- Job: a roller on a sprung lever that keeps a ribbed drive belt tight by pressing on its smooth back.
- Belt: 14 mm wide, running at about 6.3 m/s. It wraps the roller by 50 degrees and must not be bent backward round less than 40 mm.
- Force from the belt: 86 N in each run, 72 N together.
- Bearing: sealed ball bearing 608, 8 × 22 × 7 mm, centred on the belt. Its inner ring is clamped between a 12.3 mm boss and a 13 mm screw head.
- Lever: its flat face is 10 mm from the belt's middle plane, on one side.
- Unsealed cover: damp and belt dust, -20 to +40 °C.
- Needed: 50,000 a year.

The belt sets the diameter: 44 mm is a tenth above its smallest backward bend. At 6.3 m/s the roller turns at about 2,700 rpm, easy for a 608.

PA6 with 30 % glass is moulded directly over the bearing's outer ring. A lip on each side reaches 1 mm over the ring, so the roller cannot walk off and needs no press fit or clip. The lips leave a 20 mm opening, which clears both the 12.3 mm boss and the 13 mm screw head. It also gives the mould steel to shut on: the outer ring of a sealed 608 is bare only down to about 19.2 mm, so about 0.4 mm of it shows all round. Lips that reached 1.5 mm would leave only 19 mm, and hot plastic would reach the seals.

The face is 17 mm wide: 1.5 mm more than the belt on each side, and 1.5 mm short of the lever. It falls by 0.1 mm in radius from the middle to each edge. This slight crown is also the draft, with the mould parting at its top.

Rim, web and bearing seat are each about 2.5 mm thick, so the moulding cools evenly and stays round.

CAD program (CadQuery, mm):

```python
"""Idler roller. Moulded over its bearing, with a lip on each side."""

import cadquery as cq

SKIN = 2.5
SMALL = (8, 22, 7)
PULLEY_W = 17
ROLLER_R = 22  # the belt may be bent backward round 40 mm at the least
LIP = 1  # reach over the bearing's outer ring; the mould shuts on the bare steel inside it

w, seat, b, rim = PULLEY_W / 2, SMALL[1] / 2, SMALL[2] / 2, ROLLER_R - SKIN
half = [
    (ROLLER_R, 0),
    (ROLLER_R - 0.1, w),
    (rim, w),
    (rim - 0.1, 1.3),
    (seat + SKIN, 1.3),
    (seat + SKIN - 0.1, b + 1.5),
    (seat - LIP, b + 1.5),
    (seat - LIP, b),
    (seat, b),
]

roller = (
    cq.Workplane("XZ")
    .polyline(half + [(r, -z) for r, z in half[:0:-1]])
    .close()
    .revolve(360, (0, 0, 0), (0, 1, 0))
)

# round the corners where the web meets the rim and the seat
roller = (
    roller.edges("%CIRCLE")
    .filter(lambda e: abs(abs(e.Center().z) - 1.3) < 0.01)
    .fillet(0.8)
)

result = roller
```
